At the front of a lifting arm, two parallel links hold the gripper's head level. This plate, one of a handed pair, is screwed to the side of that head and carries the links' pivots. Positions are from the upper pivot, x forward and z up.

- Needle bearing 25 × 32 × 12 at (0, 0), loaded with up to 4 kN.
- Needle bearing 20 × 26 × 10 at (6, -85), fitted from outside, up to 2.7 kN.
- The head has a shoulder at x = 53, M6 threads at x = 43 and z = -3, -34, -65 and -96, and 8 mm dowels at (43, -18.5) and (43, -80.5) that stand out 6 mm.
- The links swing ±35°. Their top passes 30 mm from the upper pivot, and the end of their lower cover 117 mm from it.
- Yearly quantity: 120.

The links swing round this plate, so its top and belly are arcs about the upper pivot: 28.5 mm at the top and 115 mm at the belly, each inside the room given. The front edge lies at x = 52.8, which leaves 0.2 mm to the head's shoulder. The dowels already place the plate in that direction, so with the edge right on the shoulder a small error in either part would keep it from going on.

It is milled from 7075 plate. A thickness of 12 mm holds the upper bearing flush on both faces, at 4 kN / (32 × 12) = 10 MPa. The lower seat is cut 10 mm deep from outside and leaves a 2 mm lip for the bearing to stop against. The sloping rear edge keeps about 12 mm of metal beside that seat.

The dowels place the plate, so that both pivots line up with those of its twin; their holes are blind, 8 mm deep. The four screws only clamp, through 6.6 mm holes with sunk heads.

The part in build123d (millimetres):

```python
"""Front plate near."""

from math import atan2, cos, degrees, radians, sin, sqrt
from build123d import *

DOWN = Rot(180, 0, 0)
NEAR, FAR = Rot(90, 0, 0), Rot(-90, 0, 0)
SIDE = {-1: NEAR, 1: FAR}
BOTH = (-1, 1)
BELOW = (Align.CENTER, Align.CENTER, Align.MAX)
CLEAR = {3: 3.4, 4: 4.5, 5: 5.5, 6: 6.6, 8: 9, 10: 11}
LEAD = 0.5  # lead-in chamfer
PRESS = 0.04
SLIP = 0.02
FRONT_L = 120
PIVOT_Z = 43  # height of the upper pivot above the origin of the head's profile
FORK_Z = 50
BOSS_R = 28.5
BELLY_R = 168
NOSE_W = 42
NOSE_BELLY_R = 115
NOSE_SHOULDER_X, NOSE_FACE_X, ROOF_R, ROOF_ANGLE = -67, -88, 23.5, 105
SHOULDER_PLAY = 0.2  # from the front edge to the head's shoulder, since the dowels place the plate
PLATE_Y, PLATE_T = 40, 12
PLATE_OUT = PLATE_Y + PLATE_T
LOWER_PIVOT = (6, -85)
ANCHOR = (20, -115)
ANCHOR_D = 20
PLATE_TOE = 8
PLATE_KNEE = 50
UPPER_OD = 32
LOWER_D = 20
LOWER_OD = 26
LOWER_W = 10
UPPER_SEAT, LOWER_SEAT = UPPER_OD - PRESS, LOWER_OD - PRESS
FRONT_SCREWS = [(43, -3 - 31 * k) for k in range(4)]
FRONT_DOWELS = [(43, -18.5), (43, -80.5)]


def on_side(points, y, side):
    """Places on the face at side * y, from (x, z) points."""
    return [Pos(x, side * y, z) * SIDE[side] for x, z in points]


def hole(places, d, depth, lead=0):
    with Locations(*places):
        Cylinder(d / 2, depth, align=BELOW, mode=Mode.SUBTRACT)
        if lead:
            Cone(d / 2, d / 2 + lead, lead, align=BELOW, mode=Mode.SUBTRACT)


def outline(*corners):
    """A face through (u, v) corners; a third number rounds that corner."""
    with BuildSketch() as face:
        with BuildLine():
            Polyline(*[c[:2] for c in corners], close=True)
        make_face()
        for c in corners:
            if len(c) > 2:
                fillet(face.vertices().sort_by_distance(c[:2])[0], c[2])
    return face.sketch


def corner_near(sketch, u, v):
    return sketch.vertices().sort_by_distance((u, v))[0]


def front_profile():
    """The head from the side; in this view the upper pivot lies at (-FRONT_L, PIVOT_Z)."""
    lip = (-FRONT_L + 2 * BOSS_R * cos(radians(ROOF_ANGLE)), PIVOT_Z + 2 * BOSS_R * sin(radians(ROOF_ANGLE)))
    with BuildSketch() as side:
        with Locations((-FRONT_L, PIVOT_Z)):
            Circle(NOSE_BELLY_R)
        add(outline((-FRONT_L, -NOSE_BELLY_R), (0, -NOSE_BELLY_R), (0, -FORK_Z), (-FRONT_L, -FORK_Z)), mode=Mode.INTERSECT)
        add(outline((-FRONT_L, -FORK_Z), (NOSE_W + 1, -FORK_Z), (NOSE_W + 1, FORK_Z), (-FRONT_L, FORK_Z)))
        with Locations((-FRONT_L, PIVOT_Z)):
            Circle(BOSS_R)
        fillet(corner_near(side, sqrt(NOSE_BELLY_R**2 - (PIVOT_Z + FORK_Z) ** 2) - FRONT_L, -FORK_Z), 14)
        fillet(corner_near(side, BOSS_R - FRONT_L, FORK_Z), 14)
        with Locations((-FRONT_L, PIVOT_Z)):
            Circle(ROOF_R, mode=Mode.SUBTRACT)
        add(outline(lip, (-2 * FRONT_L, lip[1]), (-2 * FRONT_L, -NOSE_BELLY_R), (NOSE_FACE_X, -NOSE_BELLY_R), (NOSE_FACE_X, PIVOT_Z - ROOF_R, 11),
                    (ROOF_R - FRONT_L, PIVOT_Z), (-FRONT_L, PIVOT_Z)), mode=Mode.SUBTRACT)
    return side.sketch


def front_plate_outline():
    front = NOSE_SHOULDER_X + FRONT_L - SHOULDER_PLAY
    with BuildSketch() as face:
        add(outline((-BOSS_R, 0), (-16, -NOSE_BELLY_R - 1), (front, -NOSE_BELLY_R - 1), (front, 0)))
        Circle(NOSE_BELLY_R, mode=Mode.INTERSECT)
        Circle(BOSS_R)
        add(Pos(FRONT_L, -PIVOT_Z) * front_profile() & outline((0, -1), (front, -1), (front, BOSS_R + 1), (0, BOSS_R + 1)))
        fillet(corner_near(face, -16, -NOSE_BELLY_R), 12)
    return face.sketch


TOE_ANGLE = atan2(PLATE_KNEE - PLATE_TOE, ANCHOR[1] + BELLY_R + 1)
ANCHOR_EDGE = (PLATE_KNEE - ANCHOR[0]) * cos(TOE_ANGLE)
ANCHOR_SCREWS = {s: Pos(ANCHOR[0], s * (PLATE_Y + PLATE_T / 2), ANCHOR[1]) * Rot(0, 90 + degrees(TOE_ANGLE), 0) for s in BOTH}  # not used on this plate
face = front_plate_outline()
screws = FRONT_SCREWS
dowels = FRONT_DOWELS
side = -1
anchor = False

inside = lambda points: [p * DOWN for p in on_side(points, PLATE_Y, side)]
with BuildPart() as part:
    extrude(Plane.XZ.offset(-side * PLATE_Y) * face, amount=PLATE_T, dir=(0, side, 0))
    hole(inside([(0, 0)]), UPPER_SEAT, PLATE_T, LEAD)
    hole(on_side([LOWER_PIVOT], PLATE_OUT, side), LOWER_SEAT, LOWER_W, LEAD)
    hole(inside([LOWER_PIVOT]), LOWER_D + 1, PLATE_T)
    hole(inside(dowels), 8 + SLIP, 8, LEAD)
    hole(on_side(screws, PLATE_OUT, side), CLEAR[6], PLATE_T)
    hole(on_side(screws, PLATE_OUT, side), 11, 6.2)
    if anchor:  # not on this plate
        hole(inside([ANCHOR]), ANCHOR_D + SLIP, PLATE_T, LEAD)
        hole([ANCHOR_SCREWS[side] * DOWN], 6, ANCHOR_EDGE + 1)

result = part.part
```
